Design the lid of a rack power unit. Another unit may sit less than 1 mm above it. x is from the centre, y back from the front face, z up from the case's underside, in mm.
- It rests at z 86.8 on ledges along both sides and on the front panel's top flange. Its top may reach z 88.1.
- The case is 444 wide; the rack leaves 446.
- Back wall: outer face at y 316.5, top edge at z 85.
- Threads for M3 screws from above: x ±215.5 at y 52 and 266; x ±96 at y 8.5. In the back wall: x ±96, z 79.5.
- An M5 earth stud at x −120, y 215.
- It comes off only at the factory.
- 4,000 a year.

Only 1.3 mm is free above the ledges, which settles the sheet at 1.2 mm. It is galvanised steel, punched on a turret and folded once.

The one fold makes a lip at the back that hangs 15 mm down from the top, 0.3 mm behind the back wall. It closes the gap above that wall and takes two screws. The other six go down into ledges and front flange.

A raised screw head would touch the unit above, so the six holes in the top are countersunk for low M3 heads 1.1 mm high, which end flush in the 1.2 mm sheet. The two in the lip take the same screw. The cover is as wide as the case, 444 mm, and starts 2 mm behind the front face. One 5 mm hole takes the clinched earth stud, since screws through a painted sheet are no sure bond.

CAD program (CadQuery, mm):

```python
"""Cover."""

import cadquery as cq

WIDTH, DEPTH, HEIGHT = 444, 318, 88
SHEET, BEND_R = 1.2, 1  # zinc-coated, so that earth points and laps are plated where the powder is masked
HALF = WIDTH / 2
FLANGE = 15
COVER_SETBACK = 2
LEDGE_SCREW, FLANGE_SCREW = HALF - 6.5, 8.5
COVER_SCREW_X, COVER_SCREW_Y = 96, (52, DEPTH - 52)
SINK = {3: (5.6, 3.9), 4: (7.5, 5.1)}  # countersink and its hole, by thread
EARTH_THREAD = 5
COVER_EARTH_AT = (-120, 215)
SIDES = (-1, 1)

TOP_SCREWS = ([(s * LEDGE_SCREW, y) for y in COVER_SCREW_Y for s in SIDES]
              + [(s * COVER_SCREW_X, FLANGE_SCREW) for s in SIDES])
LIP_SCREWS = [(HEIGHT - FLANGE_SCREW, s * COVER_SCREW_X) for s in SIDES]  # (z, x)

top = cq.Workplane("XY", origin=(0, 0, HEIGHT))
lip = cq.Workplane("ZX", origin=(0, DEPTH, 0))
mouth, hole = SINK[3]
y, z = DEPTH - SHEET, HEIGHT - SHEET  # inside faces of the lip and the top

result = (
    cq.Workplane("YZ")
    .moveTo(COVER_SETBACK, HEIGHT)
    .lineTo(y - BEND_R, HEIGHT)
    .tangentArcPoint((DEPTH, z - BEND_R), relative=False)
    .lineTo(DEPTH, HEIGHT - FLANGE)
    .lineTo(y, HEIGHT - FLANGE)
    .lineTo(y, z - BEND_R)
    .tangentArcPoint((y - BEND_R, z), relative=False)
    .lineTo(COVER_SETBACK, z)
    .close()
    .extrude(HALF, both=True)
    .copyWorkplane(top)
    .pushPoints(TOP_SCREWS)
    .cskHole(hole, mouth, 90)
    .copyWorkplane(lip)
    .pushPoints(LIP_SCREWS)
    .cskHole(hole, mouth, 90)
    .copyWorkplane(top)
    .pushPoints([COVER_EARTH_AT])
    .hole(EARTH_THREAD)  # for the earth stud
)
```
